A welding robot's turret must not swing past its end if control fails. A lug on the turret then strikes this part, which stands in a post on the fixed foot.

Take the post's top as zero. The socket below it is 30 mm in diameter and 90 deep, with an M8 set screw entering from the side 52 down. The lug passes between 70 and 87 above the post, 262 mm from the turret's axis. A polyurethane sleeve, 29.4 bore and 40 long, has to sit where the lug strikes.

The drive alone can push with 1,700 N m, and that must leave no mark. A full-speed swing brings 700 J. The part may then be scrapped, but the post must not see more than 30 kN. We build 300 robots a year.

This is a mechanical fuse, so its yield strength matters as much as its size. The drive pushes with 1,700 / 0.262 = 6.5 kN, 78.5 mm above the post. On a 30 mm round bar that makes 510 N m / 2,650 mm³ = 192 MPa, under the yield of S235, 225 MPa.

In a crash the bar yields fully at about 4,500 mm³ × 225 MPa = 1,010 N m, or 13 kN at the lug, and more as it leans and hardens. To absorb 700 J it bends by up to 700 / 1,010 = 0.69 rad, or 40°, and its end still stands in the lug's way: its upper edge is then 90 mm × cos 40° + 13.5 mm × sin 40° = 78 mm above the post, and the lug's lower edge 70 mm. A hardened steel with 900 MPa of yield would pass on 52 kN and endanger the post.

S355 is itself too strong. The leaning pin bears on the lug's lower edge, 70 mm up, and hardens toward its tensile strength, which in this grade may reach 630 MPa: 4,500 mm³ × 630 MPa / 70 mm = 40 kN, 10 kN more than the post may see. So the pin is made of S235. That grade may still reach 510 MPa, and 33 kN, so the bar is bought with a certified tensile strength of 460 MPa at most, which keeps the same sum just under 30 kN.

The pin is 180 long, half in the socket and half above it, which leaves room for the sleeve. It is turned to 29.9 so that it slides in, and the tighter sleeve stays where it is pushed. Both ends have the same 1.45 mm chamfer, so either end goes down.

CAD program (FreeCAD, mm):

```python
"""Stop pin. The turret's end stop. It bears the drive's peak torque unbent. A swing at full speed and reach, 700 J,
bends it, and the pin is then renewed. Steel S235, certified tensile strength 460 MPa at most: a stronger pin
would endanger the post. z = 0 is its lower end, 90 below the post's top."""

import FreeCAD as App
import Part
from FreeCAD import Vector


def turned(points):
    """Revolves corners (r, z) about z."""
    corners = [Vector(r, 0, z) for r, z in points]
    face = Part.Face(Part.makePolygon(corners + corners[:1]))
    return face.revolve(Vector(0, 0, 0), Vector(0, 0, 1), 360)


STOP_D = 30
STOP_L = 180
STOP_OUTSIDE = [(STOP_D / 2 - 1.5, STOP_L), (STOP_D / 2 - 0.05, STOP_L - 1.45), (STOP_D / 2 - 0.05, 1.45), (STOP_D / 2 - 1.5, 0)]

pin = turned([(0, STOP_L), *STOP_OUTSIDE, (0, 0)])

result = pin
Part.show(result)
```
